A pool robot's drive wheel turns at 28 rpm, both ways, on a fixed hollow plastic stub, and needs a replaceable bearing between them that runs in gritty, chlorinated water under up to 200 N of radial load. Measured inward from the stub's end face, the stub is 24.0 mm across at 0 and widens by 0.6° per side. Two opposite notches in its end are 5.2 mm wide at their floor and 6 mm deep, of which a retaining disc fills the first 2.8 mm, and ribs offer a seat at 40.5 mm. The wheel's bore is 28.9 mm at 38.5 mm and narrows by 0.6° per side toward the stub's end, and its hub ends at 38.3 mm; 40,000 are needed a year.

The bearing must stay still on the stub and let the wheel slide, so wear falls on this cheap sleeve. I mould it in HDPE, which slides well on a hard plastic wheel and takes up hardly any water.

Both neighbours taper by 0.6°, so bore and outside follow them. That leaves an even 1.8 mm wall and lets the piece leave its mould. The outside is 28.6 mm at the flange, which gives the wheel 0.3 mm of play for water and grit. The bore has 0.15 mm over the stub. At 200 N the pressure is only 200/(28 × 38) = 0.2 MPa.

A flange 36 mm across and 2 mm thick sits on the ribs and takes the wheel's side thrust, with 0.2 mm left to the hub. Two lugs inside the outer end, 5 mm wide and 2.9 mm long, drop into the stub's notches below the disc and stop the sleeve from turning. A chamfer at the flange leads it onto the stub.

CAD program (build123d, mm):

```python
"""Wheel bush. Keyed to the hull's stub by two lugs. The stub's end face is at z = 18, and the flange lies toward -z"""

import math
from build123d import *

DRAFT = 1.0
FINE_DRAFT = 0.6
FLANGE_Y = 139.5
WEB_Y = 160
STUB_D = 24
STUB_Y = 178
BUSH_Y = 137.5
BUSH_D = 28.6
KEY_W = 5


def tan(degrees):
    return math.tan(math.radians(degrees))


def rect(x0, x1, y0, y1, r=0):
    return [(x0, y0, r), (x1, y0, r), (x1, y1, r), (x0, y1, r)]


def pad(x, y, length, width, r=0):
    return rect(x - length / 2, x + length / 2, y - width / 2, y + width / 2, r)


def outline(corners, inset=0.0):
    """A closed wire through corners (x, y, radius), moved inward by inset."""
    points = [Vector(*c[:2]) for c in corners]
    way = math.copysign(1, sum(a.cross(b).Z for a, b in zip(points, points[1:] + points[:1])))
    bends = []
    for k, corner in enumerate(corners):
        a, b = (points[k] - points[k - 1]).normalized(), (points[(k + 1) % len(points)] - points[k]).normalized()
        turn, left = math.atan2(a.cross(b).Z, a.dot(b)), Vector(-(a + b).Y, (a + b).X).normalized()
        hand, tip = math.copysign(1, turn), points[k] + left * (way * inset / math.cos(turn / 2))
        r = max(corner[2] - inset * way * hand, 0.2) if any(corner[2:]) else 0
        reach = r * math.tan(abs(turn) / 2)
        bends.append((tip - a * reach, tip + left * (hand * r * (1 / math.cos(turn / 2) - 1)), tip + b * reach))
    edges = []
    for bend, following in zip(bends, bends[1:] + bends[:1]):
        if bend[0] != bend[2]:
            edges.append(Edge.make_three_point_arc(*bend))
        edges.append(Edge.make_line(bend[2], following[0]))
    return Wire(edges)


def skin(*sections, ruled=True):
    """A loft through sections (plane, corners, inset)."""
    return Solid.make_loft([plane * outline(corners, inset) for plane, corners, inset in sections], ruled)


def prism(corners, start, end, draft=DRAFT, inset=0.0, on=Plane.XY):
    """An extrusion of the outline from height start to end; it narrows toward end by draft."""
    if not draft:
        return Solid.extrude(on.offset(start) * Face(outline(corners, inset)), on.z_dir * (end - start))
    return skin((on.offset(start), corners, inset), (on.offset(end), corners, inset + abs(end - start) * tan(draft)))


def post(x, y, start, end, d, draft=FINE_DRAFT, on=Plane.XY):
    """A round boss or core pin, d across at height start; it narrows toward end by draft."""
    base, length = Plane(on.from_local_coords((x, y, start)), on.x_dir, on.z_dir * (end - start)), abs(end - start)
    return Solid.make_cone(d / 2, d / 2 - length * tan(draft), length, base) if draft else Solid.make_cylinder(d / 2, length, base)


def around(solid, count, first=0.0):
    return [solid.rotate(Axis.Z, first + 360 * k / count) for k in range(count)]


def cut(*tools):
    add(list(tools), mode=Mode.SUBTRACT)


HUB = Plane.XY.offset(-WEB_Y)  # sizes named _Y are distances from the robot's middle plane; the bush lies about z, with z = 0 at WEB_Y

with BuildPart() as bush:
    add([post(0, 0, BUSH_Y, FLANGE_Y, 36, 0, HUB), post(0, 0, FLANGE_Y, STUB_Y, BUSH_D, on=HUB)])
    cut(post(0, 0, STUB_Y, BUSH_Y, STUB_D + 0.15, -FINE_DRAFT, HUB), post(0, 0, BUSH_Y, BUSH_Y + 0.6, STUB_D + 2.2, 45, HUB))
    add(around(prism(pad(STUB_D / 2 - 0.6, 0, 2.6, KEY_W), STUB_Y - 5.9, STUB_Y - 3, 0, on=HUB), 2))

result = bush.part
```
